We need the main beam of a welded floor stand that carries a small satellite. It runs corner to corner under a square base. Take its middle as the datum.

- At each end it meets a foot block with a flat face 52 mm wide and 45 mm high, 426.5 mm from the middle. The block's foot stands at 460 mm.
- A leg, 45 mm square and leaning in 18.5°, stands on top at 387 mm to each side.
- Two cross beams, 45 mm square, butt against its sides at the middle.
- The mitred side rails of the base, also 45 mm high, meet its sides between 363 and 426.5 mm.

Worst case on the ground, an uneven floor leaves the stand on this beam's two feet alone: 191 N down at each leg and 383 N at the middle. The launch load is tested on the whole stand. All joints are welded, and the foot blocks close both ends. Sixteen a year.

Foot blocks, cross beams and rails are 45 mm high, so a 45 mm square tube gives flush faces for their welds. I take aluminium 6061-T6 with a 3 mm wall, sawn square at 853 mm to reach from one foot block to the other.

With all the load on two feet, the moment at the middle is 383 × 460 − 191 × 387 = 102,000 N mm. The section modulus is about 6,000 mm³ at the middle hole, so the stress is about 17 MPa. That is low even for aluminium softened by welding.

The foot blocks close the tube, and hot gas must get out while the last seam is welded. Nine 4 mm holes, 82.5 mm apart, go through the top wall only. The outermost lie at 330 mm, clear of the legs. They are drilled in a jig, and there is no other machining.

CAD program (CadQuery, mm):

```python
"""Long diagonal."""

import cadquery as cq

TUBE, TUBE_WALL, TUBE_R, VENT = 45, 3, 4, 4
DIAGONAL_R = 426.5
LONG_VENT_STEP = 82.5


def tube(length):
    bore = TUBE - 2 * TUBE_WALL
    inside = cq.Workplane("XY").box(length, bore, bore).edges("|X").fillet(TUBE_R - TUBE_WALL)
    return cq.Workplane("XY").box(length, TUBE, TUBE).edges("|X").fillet(TUBE_R).cut(inside)


diagonal = (
    tube(2 * DIAGONAL_R)
    .faces(">Z")
    .workplane(centerOption="CenterOfBoundBox")
    .rarray(LONG_VENT_STEP, 1, 9, 1)
    .hole(VENT, 2 * TUBE_WALL)
)

result = diagonal
```
